- Locks an indexing table by entering a notched ring radially; 300 a year.
- Datum: radii from the table's axis, heights from the ring's underside.
- Ring: 84 mm radius, 12 mm thick. Notch 12 mm wide at 76 mm radius, its floor at 73.5, with one flank parallel to its middle line and one opening at 10°. Seen from above and looking toward the axis, the parallel flank is on the right.
- The ring presses the parallel flank with 3.5 kN.
- Channel: 26 mm wide between bolt guide and gib, 29 mm high, radius 92 to 131, with 6.1 mm corner radii at the far end.
- Spring: 21 mm outside, 36 mm long when seated, its seat at 132 mm radius and height 14.5; 180 to 260 N.
- At heights 20 to 29 a passing cam draws the bolt by 9 mm; its crest is at radius 91.
- Seated, the bolt must press a pawl's tail in to radius 82, at heights 19 to 28.
- A 5 mm fitter's pin at radius 100 holds it drawn.
- In oil.

Bolt and ring meet on two unlike flanks. The parallel one takes the drive's push and gives it no component that could move the bolt out. The 10° one wedges out the play. The tip is 12 mm wide, with a small lead-in on each corner.

Above the nose the bolt is cut away, and a lug of 6 mm radius is left standing. Seated, its front lies at radius 82 and presses the pawl's tail. The cam pushes on the same round face to draw the bolt.

The nose is 17.5 mm high and about 14 mm wide at its root. With 3.5 kN acting 8 mm in front, it bends with some 48 MPa. The body is 25.97 mm wide, and its rear stops at the channel's corner radii when drawn. A 21.5 mm pocket takes the spring inside the bolt and saves length.

It is milled from O1 tool steel, hardened, and ground on its sides and both flanks.

CAD program (CadQuery, mm):

```python
"""Lock bolt.

Its origin lies level with the ring's underside, at radius 88, and y points to the table's axis.
The constants at the top count y from that axis and heights from 23 below the ring's underside.
"""

import math
import cadquery as cq

RING_R = 84
RING_Z = 23
LOCK_TAPER = 10
LOCK_TIP_W = 12
LOCK_DEPTH = 8
LOCK_LEAD = 0.8
LOCK_EDGE = 0.4
POCKET_PLAY = 0.5
RACK_Z = 52
GUIDE_END = -131
GUIDE_CORNER = 6.1
GUIDE_SEAT = -132
BOLT_W, BOLT_EDGE, BOLT_STEP_Z, BOLT_TRAVEL, BOLT_SPRING_Z = 26, 1, 40.5, 9, 37.5
BOLT_END = GUIDE_END + GUIDE_CORNER + BOLT_TRAVEL  # drawn, the bolt stops short of the slot's round corners
LUG_R, LUG_Y, LUG_ROOT_Y, BOLT_SHOULDER_Y = 6, -88, -92.5, -88  # the lug that cam and pawl tail meet
HOLD_D, HOLD_Y, HOLD_DEPTH = 5, -91, 6  # a fitter's pin through the guide's floor keeps the bolt drawn
LOCK_SPRING = dict(wire=2.5, outer=21, active_coils=7, free_length=56, fitted_length=36)


def tan(degrees):
    return math.tan(math.radians(degrees))


def lock_taper(radius):
    """How far the tapered flank of bolt and notch lies from their middle line; the other flank is square."""
    return LOCK_TIP_W / 2 + (radius - RING_R + LOCK_DEPTH) * tan(LOCK_TAPER)


BOLT_POCKET_D = LOCK_SPRING["outer"] + POCKET_PLAY
BOLT_HALF, BOLT_H, BOLT_NOSE_H = BOLT_W / 2 - 0.015, RACK_Z - RING_Z - 0.1, BOLT_STEP_Z - RING_Z
BOLT_TIP_Y, BOLT_REAR_Y, BOLT_POCKET_Y = LOCK_DEPTH - RING_R - LUG_Y, BOLT_END - LUG_Y, GUIDE_SEAT + LOCK_SPRING["fitted_length"] - LUG_Y
BOLT_ROOT = 3.1


def bolt_blank():
    """The outline seen from above, at full height."""
    shoulder = BOLT_SHOULDER_Y - LUG_Y
    side, tip = BOLT_HALF, LOCK_TIP_W / 2
    return (
        cq.Workplane("XY")
        .polyline([(side, BOLT_REAR_Y), (side, shoulder), (tip, shoulder), (tip, BOLT_TIP_Y), (-tip, BOLT_TIP_Y),
                   (-lock_taper(-BOLT_SHOULDER_Y), shoulder), (-side, shoulder), (-side, BOLT_REAR_Y)])
        .close()
        .extrude(BOLT_H)
        .edges("|Z")
        .filter(lambda e: abs(e.Center().y - shoulder) < 1e-6 and abs(e.Center().x) < BOLT_HALF - 1)
        .fillet(BOLT_ROOT)
        .edges("|Z and <Y").chamfer(BOLT_EDGE)
        .edges("|Z and >Y").edges(">X").chamfer(LOCK_EDGE)
        .edges("|Z and >Y").edges("<X").chamfer(LOCK_LEAD)
    )


def bolt_step():
    """What is cut away above the nose, round the lug."""
    root = LUG_ROOT_Y - LUG_Y
    return (
        cq.Workplane("XY", origin=(0, 0, BOLT_NOSE_H))
        .moveTo(-BOLT_W, root)
        .lineTo(-LUG_R, root)
        .lineTo(-LUG_R, 0)
        .threePointArc((0, LUG_R), (LUG_R, 0))
        .lineTo(LUG_R, root)
        .lineTo(BOLT_W, root)
        .lineTo(BOLT_W, root + BOLT_W)
        .lineTo(-BOLT_W, root + BOLT_W)
        .close()
        .extrude(BOLT_H)
        .edges("|Z")
        .filter(lambda e: abs(e.Center().y - root) < 1e-6 and abs(e.Center().x) < BOLT_HALF)
        .fillet(BOLT_ROOT)
    )


def make_lock_bolt():
    """The ring runs against its square flank, which cannot push it out; the tapered flank takes up the play."""
    spring_pocket = (
        cq.Workplane("XZ", origin=(0, BOLT_REAR_Y, BOLT_SPRING_Z - RING_Z))
        .circle(BOLT_POCKET_D / 2)
        .extrude(-(BOLT_POCKET_Y - BOLT_REAR_Y))
    )
    hold_hole = cq.Workplane("XY", origin=(0, HOLD_Y - LUG_Y, 0)).circle(HOLD_D / 2).extrude(HOLD_DEPTH)
    return bolt_blank().cut(bolt_step()).cut(spring_pocket).cut(hold_hole)


result = make_lock_bolt()
```
